The nose of a tracked robot's hull needs closing against mud, hosing and debris met at 1.2 m/s; five are needed a year. Measure x forward and z up from the lower front edge of the 4 mm floor plate, which this part continues between two side walls 262 mm apart. Inside, it must clear the gearboxes, which reach a radius of 56 mm about x 5, z 64 and 44 mm about x 5, z 124. At z 227 it gives the lid's gasket a level face from x -27 to -6. It also carries an air outlet filter that faces up and forward under the deck: opening 160 × 36 mm, cover 190 × 52 mm, two M4 screws 176 mm apart.

One strip can be floor, nose and gasket face, so I fold the whole panel from a single 262 mm wide blank. It is 4 mm S235, laser-cut, with four bends of 4 mm inside radius. Thickness matches the floor, so the seam can be welded flush, and the panel is powder coated with the hull.

The lower corner is cut back 30 mm at 45 degrees, so that debris slides under instead of catching. The upright face stands 67 mm ahead of the seam, which leaves 2 mm in front of the gearboxes. Above it the plate leans back about 43 degrees from upright. That slope is 95 mm long between bend lines, enough for the filter's 52 mm cover. The M4 holes are tapped straight into the plate: 4 mm gives nearly six turns, ample for a light filter. The top lip runs back to x -32, 5 mm past the gasket.

The model, in FreeCAD:

```python
"""Front panel. X points forward and Z up, as in the brief, but the floor plate's lower front edge lies at x 400, z 138."""

import FreeCAD as App
import Part
from FreeCAD import Vector

Y = Vector(0, 1, 0)
SIDES = (-1, 1)  # right, left
PLATE = 4
PLATE_R = 4
BEAM_TOP = 138
HULL_Y = 135
HULL_FRONT = 467
HULL_LOW = BEAM_TOP
HULL_TOP = 365
HULL_IN = HULL_Y - PLATE
CHIN = 30
BROW_Z = 294
BROW_X = 400
SEAM_X = 400
LIP = 32
OUTLET_CUT = (160, 36)
OUTLET_SCREWS = [(s * 88, 0) for s in SIDES]


def at(origin, z, x):
    """A place whose own z and x point these ways."""
    return App.Placement(origin, App.Rotation(x, z.cross(x), z, "ZXY"))


def folded(line, thickness, radius, half_width):
    """The sheet that is folded along this middle line, with every bend to the left."""
    points = [Vector(x, 0, z) for x, z in line]
    ways = [(b - a).normalize() for a, b in zip(points, points[1:])]
    left, right = [], []
    for point, a, b in zip(points, ways[:1] + ways, ways + ways[-1:]):
        mitre = (a + b).cross(Y) * (thickness / 2 / (1 + a.dot(b)))
        left.append(point + mitre)
        right.append(point - mitre)
    outline = right + left[::-1]
    section = Part.Face(Part.makePolygon(outline + outline[:1]))
    section.translate(Y * -half_width)
    sheet = section.extrude(Y * (2 * half_width))
    for corners, r in ((left[1:-1], radius), (right[1:-1], radius + thickness)):
        bends = [e for e in sheet.Edges if any((e.CenterOfMass - c).Length < 1e-4 for c in corners)]
        sheet = sheet.makeFillet(r, bends)
    return sheet


NOSE_LINE = [(SEAM_X, HULL_LOW + PLATE / 2), (HULL_FRONT - PLATE / 2 - CHIN, HULL_LOW + PLATE / 2), (HULL_FRONT - PLATE / 2, HULL_LOW + PLATE / 2 + CHIN), (HULL_FRONT - PLATE / 2, BROW_Z),
             (BROW_X, HULL_TOP - PLATE / 2), (BROW_X - LIP, HULL_TOP - PLATE / 2)]
BROW = [Vector(x, 0, z) for x, z in NOSE_LINE[3:5]]
BROW_OUT = Y.cross(BROW[1] - BROW[0]).normalize()
OUTLET_PLACE = at((BROW[0] + BROW[1]) * 0.5 + BROW_OUT * (PLATE / 2), BROW_OUT, Y)


def louvre_opening(place, size, screws):
    """What a wall gives up to a filter: the cut-out and its M4 holes."""
    depth = 3 * PLATE  # one plate's thickness to spare on each side of the wall
    low = -2 * PLATE
    opening = Part.makeBox(size[0], size[1], depth, Vector(-size[0] / 2, -size[1] / 2, low))
    opening = opening.makeFillet(2, [e for e in opening.Edges if abs(e.Length - depth) < 1e-6])
    holes = [Part.makeCylinder(2, depth, Vector(x, y, low)) for x, y in screws]
    return [s.transformed(place.toMatrix()) for s in [opening] + holes]


result = folded(NOSE_LINE, PLATE, PLATE_R, HULL_IN)
result = result.cut(louvre_opening(OUTLET_PLACE, OUTLET_CUT, OUTLET_SCREWS))
Part.show(result)
```
